The last gear of a toy's foot drive must turn the road wheel, yet let it slip when a child holds or twists it. Slip should start between 35 and 55 mN m, in both directions. A spring presses the wheel's hub against this gear with 10 N, and the wheel can back off by up to 1 mm. The hub will be cut to match the face designed here.

Distances run outward along the 2 mm steel axle from the neighbouring gear's end face, which has a small gate stub at 1.9 mm radius. The driving pinion is acetal, 10 teeth, module 0.5, 20 degrees, profile shift 0.3, 8.75 mm away, with teeth up to 2.4 mm. The case wall lies from 2.5 to 3.7 mm, with a 6.1 mm hole that also serves as bearing. The wheel's hub begins at 4.05 mm.

The axle is knurled where it sits in the gear and turns with it, and its 2.6 mm neck bears on the gear's outer end. The stage reduces by 2.4. The yearly number is 200,000.

One nylon moulding combines gear, bearing and half the clutch. Nylon pairs well with the acetal pinion. A ratio of 2.4 gives 24 teeth, 2.2 mm wide. Unshifted, the pair would mesh at 8.5 mm; with the pinion's 0.3, a profile shift of 0.25 here brings it to 8.75 mm.

A 6 mm hub passes through the case wall and runs in its hole. On its end stand six radial ridges 0.7 mm high, within the 1 mm that the wheel can move. Both flanks slope at 50 degrees, so it slips alike either way. With a friction of 0.2 and a mean radius of 2.3 mm, 10 N × tan 61° × 2.3 mm gives a little over 40 mN m. It rises as the spring is squeezed further.

The ridges start at 1.7 mm radius and leave room for the axle's neck. The bore is 1.98 mm for a press fit almost 4 mm long, which must hold the axle against the spring's pull. Nylon grows by about 0.6% as it takes up moisture, which opens the bore by 0.012 mm and leaves little of the 0.018 mm squeeze. So the hold rests on the axle's knurl, and is to be tested on damp parts.

A groove 1.1 mm wide and 0.5 mm deep in the inner face lets the neighbour's gate stub run free.

The part in FreeCAD (millimetres):

```python
"""Output gear. z runs outward along the axle; the neighbouring gear's end face, the brief's zero, lies at z = 5.2."""

import math
import FreeCAD as App
import Part
from FreeCAD import Vector


def turned(profile):
    """A body of revolution from (radius, height) corners."""
    points = [Vector(r, 0, z) for r, z in profile]
    return Part.Face(Part.makePolygon(points + points[:1])).revolve(Vector(0, 0, 0), Vector(0, 0, 1), 360)


PIN_D = 2
PIN_TIGHT = PIN_D - 0.018
MODULE, PRESSURE_ANGLE, BACKLASH = 0.5, 20, 0.08
LAST_STAGES = ((10, 0.3, 0.97, 1.25), (24, 0.25, 1.05, 1.25))
OUTPUT_WHEEL = (5.3, 7.5)
PINION_GATE_R = 1.9
GATE_GROOVE = (1.1, 0.5)
RATCHET_X, RATCHET_D, RATCHET_TEETH, RATCHET_H, RATCHET_TOP, RATCHET_FLANK = 9.25, 6, 6, 0.7, 0.45, 50


def polar(r, angle):
    return Vector(r * math.cos(angle), r * math.sin(angle), 0)


def gear_outline(teeth, shift, addendum, dedendum):
    """Involute teeth, with radial flanks under the base circle. A pinion has a tooth on +x, a wheel a gap."""
    pitch, alpha, pinion = MODULE * teeth / 2, math.radians(PRESSURE_ANGLE), teeth < 17
    base, root, tip = pitch * math.cos(alpha), pitch - MODULE * (dedendum - shift), pitch + MODULE * (shift + addendum)
    thickness = MODULE * (math.pi / 2 + 2 * shift * math.tan(alpha)) - BACKLASH / 2

    def involute(a):
        return math.tan(a) - a

    def half(r):
        return thickness / 2 / pitch + involute(alpha) - involute(math.acos(min(base / r, 1)))

    foot = base if base > root + 0.1 else root
    flank = [foot, (foot + tip) / 2, tip]
    step = 2 * math.pi / teeth
    edges = []
    for k in range(teeth):
        at = step * (k + 0.5 * (not pinion))
        rise = [polar(r, at - half(r)) for r in flank]
        fall = [polar(r, at + half(r)) for r in reversed(flank)]
        gap = [fall[-1]]
        if foot > root:
            gap += [polar(root, at + half(foot)), polar(root, at + step - half(foot))]
        gap.append(polar(foot, at + step - half(foot)))
        edges += [Part.Arc(*rise).toShape(), Part.makeLine(rise[-1], fall[0]), Part.Arc(*fall).toShape()]
        edges += [Part.makeLine(a, b) for a, b in zip(gap, gap[1:])]
    return Part.Face(Part.Wire(edges))


def bore(d, start, end, lead=0.15):
    """A hole with a lead-in at both ends."""
    return turned([(0, start), (d / 2 + lead, start), (d / 2, start + lead), (d / 2, end - lead), (d / 2 + lead, end), (0, end)])


def ratchet_teeth(start, end):
    """Ridges with even flanks, so that the wheel slips both ways."""
    foot = RATCHET_TOP / 2 + RATCHET_H / math.tan(math.radians(RATCHET_FLANK))
    points = [
        Vector(start, -foot, RATCHET_X),
        Vector(start, foot, RATCHET_X),
        Vector(start, RATCHET_TOP / 2, RATCHET_X + RATCHET_H),
        Vector(start, -RATCHET_TOP / 2, RATCHET_X + RATCHET_H),
    ]
    ridge = Part.Face(Part.makePolygon(points + points[:1])).extrude(Vector(end - start, 0, 0))
    return [ridge.rotated(Vector(0, 0, 0), Vector(0, 0, 1), 360 * k / RATCHET_TEETH) for k in range(RATCHET_TEETH)]


def gate_groove():
    """A groove in the gear's inner face, in which the stub of the neighbouring gear's gate runs."""
    face, (width, depth) = OUTPUT_WHEEL[0], GATE_GROOVE
    inner, outer = PINION_GATE_R - width / 2, PINION_GATE_R + width / 2
    return turned([(inner, face), (inner + 0.05, face + depth), (outer - 0.05, face + depth), (outer, face)])


start, end = OUTPUT_WHEEL
gear = gear_outline(*LAST_STAGES[1]).extrude(Vector(0, 0, end - start))
gear.translate(Vector(0, 0, start))
hub = Part.makeCylinder(RATCHET_D / 2, RATCHET_X - end, Vector(0, 0, end))
gear = gear.multiFuse([hub] + ratchet_teeth(1.7, RATCHET_D / 2 - 0.15)).removeSplitter()
gear = gear.cut(bore(PIN_TIGHT, start, RATCHET_X, 0.08)).cut(gate_groove())

result = gear.removeSplitter()
Part.show(result)
```
